Nobody may open the isolator's door while the switch is on. The switch shaft comes through the door and carries a cross pin; I want a plate on the door's inner face that lets this pin through at OFF and catches it at ON.

Take the shaft's axis as datum. The shaft is 12 mm square. The pin is 6 mm thick and 32 long, level at OFF and upright at ON. With the door shut it stands 6.5 in front of the plate. The door has a 45 mm hole here and swings on a hinge 321 to the right.

In front of the door sits the handle's escutcheon, 90 mm square. Its four 4.2 mm screws come from inside, through plate and door, at 35 to each side of the axis and 35 above and below.

Indoors, 40 °C at most. The plate takes the pull of anyone who tries the door. Yearly need: 120, one a panel.

The pin is the bolt and the plate its keeper, so the shape of one hole decides everything. A 23 mm round hole passes the shaft, which measures 17 mm over its corners. A level slot of 40 × 10 mm passes the pin.

The slot leaves 4 mm at each end of the pin and 2 mm above and below. The door leaves on an arc, but over the first 15 mm that moves the plate less than 1 mm sideways. Once the shaft has turned about 7° from OFF, the pin's ends no longer fit the slot. Upright, each end overlaps the round hole's edge by 16 − 11.5 = 4.5 mm.

I laser cut the plate from 2 mm galvanised steel, which needs no paint, and tumble it to take off the burrs. It is 90 mm square like the escutcheon and shares its four screws through 4.8 mm holes, so the door needs no further holes. The sheet runs 10 mm past each screw's centre.

The model, in build123d:

```python
"""Interlock plate."""

from build123d import *

SHEET = 2
ESCUTCHEON = 90
HANDLE_SCREWS = 70
CROSS_PIN_D = 6
CROSS_PIN_L = 32
KEYHOLE_D, KEYHOLE_SLOT = 23, (CROSS_PIN_L + 8, CROSS_PIN_D + 4)
CLEAR = {3: 3.4, 3.5: 4, 4: 4.5, 4.2: 4.8, 5: 5.5, 6: 6.6, 8: 9, 10: 11, 12: 13}
UP = (Align.CENTER, Align.CENTER, Align.MIN)
CUT = Mode.SUBTRACT


def boss(d, zs, at=((0, 0),), mode=Mode.ADD):
    with Locations(*[(x, y, min(zs)) for x, y in at]):
        Cylinder(d / 2, abs(zs[1] - zs[0]), align=UP, mode=mode)


def drill(d, zs, at=((0, 0),)):
    boss(d, zs, at, CUT)


def pad(w, h, r, zs, mode=Mode.ADD, at=((0, 0),)):
    """A rectangle with round corners, extruded between two z."""
    with BuildSketch(Plane.XY.offset(min(zs))) as outline:
        with Locations(*at):
            RectangleRounded(w, h, r)
    extrude(outline.sketch, abs(zs[1] - zs[0]), mode=mode)


def corners(w, h=None, middle=(0, 0)):
    return [(middle[0] + i * w / 2, middle[1] + j * (h or w) / 2) for i in (-1, 1) for j in (-1, 1)]


def keyhole(zs):
    drill(KEYHOLE_D, zs)
    pad(*KEYHOLE_SLOT, 1, zs, CUT)


with BuildPart() as p:
    pad(ESCUTCHEON, ESCUTCHEON, 6, (-SHEET, 0))
    keyhole((-SHEET, 0))
    drill(CLEAR[4.2], (-SHEET, 0), corners(HANDLE_SCREWS))

result = p.part
```
